With a door hinge's pin driven out, this piece alone must keep the shut door in its frame. Heights are from the face it seats on.

- Seat: flat, 12.4 mm across, with an 8 mm hole through 3 mm of steel. The hole has a 0.5 mm chamfer in front and a 0.8 mm countersink behind.
- Behind the sheet: a hollow 1.4 mm deep with a flat floor 10.7 mm across. Nothing may project from it.
- Opposite leaf, shut: from 1.1 to 4.1 mm, with a concentric 18.5 mm hole, then a 12 mm deep recess.
- The hinge's axis is 31.5 mm to the side and 0.15 mm below the seat. Keep 2 mm clear of the hole throughout the swing.
- Sideways load 6 kN at 1.1 mm; it may bend but not part. Slide before contact: at most 5 mm.
- It must still catch with the leaves levered 4 mm further apart.
- A hacksaw can reach from 1.4 mm below the seat to 1.1 mm above.
- Outdoor use, 300,000 a year.

It has to be hard where a saw reaches and soft where it is riveted. Low-carbon C10C allows both: the stud is cold-headed, its body and neck are case-hardened, and its tail is left soft. The hard neck runs 1.7 mm below the seat, 0.3 mm past the saw's reach. A zinc-flake coat avoids the embrittlement that electroplating can bring.

The neck is 7.85 mm, to slip into the hole, and sees 6000 / 48.4 = 124 MPa in shear. An 11 mm shoulder props it against tipping. Behind, the tail fills the hole and countersink and ends in a head 10.5 mm across and 1.1 mm high, 0.3 mm inside the hollow.

The body tapers only from 11 to 10 mm over its first 9 mm, so a leaf levered out to 8.1 mm still bears on it. The nose then narrows to 6 mm at 13.5 mm, which keeps about 3.1 mm clear on the closing arc. Slide before contact is 3.8 mm.

The model, in CadQuery:

```python
"""Stud."""

import cadquery as cq

THICK = 3
BOSS_H = 1.4
STUD_D = 11
NOSE_D = 10
TIP_D = 6
NOSE_R = 1
STUD_L = 13.5
NOSE_L = 4.5
TAIL_D = 8  # the soft end fills its hole once riveted
NECK_D = TAIL_D - 0.15  # coated, it slips into the punched and plated hole
NECK_L = BOSS_H + 0.3  # hard like the body, to below the leaf's face, where no saw reaches
LEAD_IN = 0.5  # chamfer in the boss, and the radius under the shoulder
RIVET_D = 10.5  # head in the hollow of the boss
RIVET_H = BOSS_H - 0.3  # stays under the mounting face
RIVET_FLARE = 0.8  # countersink behind the boss, which the tail fills


def plain_stud(tail_l):
    """A stud with a straight tail; its shoulder is at z = 0."""
    return (
        cq.Workplane("XZ")
        .polyline([(0, -tail_l), (NECK_D / 2, -tail_l), (NECK_D / 2, 0), (STUD_D / 2, 0),
                   (NOSE_D / 2, STUD_L - NOSE_L), (TIP_D / 2, STUD_L), (0, STUD_L)])
        .close()
        .revolve(360, (0, 0, 0), (0, 1, 0))
        .edges("%CIRCLE")
        .filter(lambda e: e.Center().z > STUD_L - NOSE_L - 0.1)
        .fillet(NOSE_R)
        .edges("%CIRCLE")
        .filter(lambda e: abs(e.Center().z) < 0.01 and e.radius() < TAIL_D / 2)
        .fillet(LEAD_IN)
    )


rivet = (
    cq.Workplane("XZ")
    .polyline([(0, -THICK - RIVET_H), (RIVET_D / 2, -THICK - RIVET_H), (RIVET_D / 2, -THICK),
               (TAIL_D / 2 + RIVET_FLARE, -THICK), (TAIL_D / 2, -THICK + RIVET_FLARE),
               (TAIL_D / 2, -NECK_L), (0, -NECK_L)])
    .close()
    .revolve(360, (0, 0, 0), (0, 1, 0))
    .faces("<Z")
    .edges()
    .fillet(RIVET_H / 2)
)

result = plain_stud(THICK).union(rivet)
```
